Please design the wheel that turns a toothed belt round at the far end of a 700 mm linear axis in a laboratory robot.

The belt is 6 mm wide, with teeth of 3 mm pitch (3M) that face the wheel. The driving pulley at the other end has an outside diameter of 18.34 mm, and the two runs should stay about parallel. The wheel turns on two sealed ball bearings, 4 × 9 × 4 mm, side by side on a fixed axle. Take the outer face of the first bearing as zero: the stack ends at 8 mm and the belt's middle is at 4 mm. The axle's screw head clamps the inner rings, so nothing that turns may stand beyond 0 or 8 mm. Guide blocks pass 14.5 mm from the axis.

The belt loads the wheel with up to 150 N at about 500 rpm, indoors and dry. We need 800 a year.

The wheel has to keep a 6 mm belt on line and hold two small bearings true to its rim. I turn it from 6061 bar: the load is light, and rim, flange seats and bore can be cut in one chucking, so they share an axis.

The drum is 18.34 mm across, like the driving pulley, and has 20 grooves of the 3M profile, although it transmits no torque. The belt's teeth face the drum, and a plain drum is advised only from about 40 teeth round, here 38 mm. On a plain one of this size the belt would ride on its tooth tips, run rough, wear, and stand about 1.2 mm too far out. The grooves are 1.9 mm wide and 1.28 mm deep. The model draws them as slots with round floors; a standard 3M cutter gives them their exact form and rounds their edges.

No cutter passes between fixed flanges, so these are rings, also of 6061, slipped onto 14 mm steps, up against the drum's ends, after the grooves are cut. Retaining compound with its activator holds them, and cures before the bearings go in. A press fit or staking could pinch the bearing seats under the steps. Each joint has 35 mm² of bond: even at 5 N/mm² it holds 175 N, more than the belt's whole load. Flanges of 22 mm stand 1.8 mm above the drum and stay 3.5 mm clear of the passing blocks. They are 0.8 mm thick, which leaves a 6.4 mm track, 0.2 mm to each side of the belt.

The bore is 8.99 mm, a light press on the 9 mm outer rings, and runs straight through the 8 mm width so both bearings share one seat. One end has a 0.3 mm chamfer, which leads in the bearing pressed from there. Between bore and groove floors 3.4 mm of metal remains, and 2.5 mm in the steps, ample for 150 N.

The part in FreeCAD (millimetres):

```python
"""Idler."""

import FreeCAD as App
import Part
from FreeCAD import Vector
import math

SMALL_SEAT = 8.99
X_TEETH = 20
X_PITCH = 3
X_PULLEY_D = round(X_TEETH * X_PITCH / math.pi - 0.76, 2)
GROOVE_W, GROOVE_H = 1.9, 1.28  # 3M; the cutter gives the exact form
STEP_D, FLANGE_BORE = 14, 14.04  # a slip fit, for retaining compound


def make_idler():
    """The grooves are cut before the flanges go onto the steps."""
    r, bore, step = X_PULLEY_D / 2, SMALL_SEAT / 2, STEP_D / 2
    drum = Part.makeCylinder(step, 8).fuse(Part.makeCylinder(r, 6.4, Vector(0, 0, 0.8)))
    drum = drum.cut(Part.makeCylinder(bore, 8))
    drum = drum.cut(Part.makeCone(bore, bore + 0.3, 0.3, Vector(0, 0, 7.7)))

    floor, half = r - GROOVE_H, GROOVE_W / 2
    start, end = Vector(floor + half, half, 0), Vector(floor + half, -half, 0)
    arc = Part.Arc(start, Vector(floor, 0, 0), end)  # its inner end is the groove's floor
    sides = Part.makePolygon([end, Vector(12, -half, 0), Vector(12, half, 0), start])
    groove = Part.Face(Part.Wire([arc.toShape()] + sides.Edges)).extrude(Vector(0, 0, 8))
    grooves = [groove.rotated(Vector(0, 0, 0), Vector(0, 0, 1), k * 360 / X_TEETH) for k in range(X_TEETH)]
    drum = drum.cut(grooves).removeSplitter()

    # the flanges: two rings, drawn in place against the drum's ends
    flanges = []
    for z in (0, 7.2):
        ring = Part.makeCylinder(11, 0.8, Vector(0, 0, z))
        flanges.append(ring.cut(Part.makeCylinder(FLANGE_BORE / 2, 0.8, Vector(0, 0, z))))
    return drum.multiFuse(flanges).removeSplitter()


result = make_idler()
Part.show(result)
```
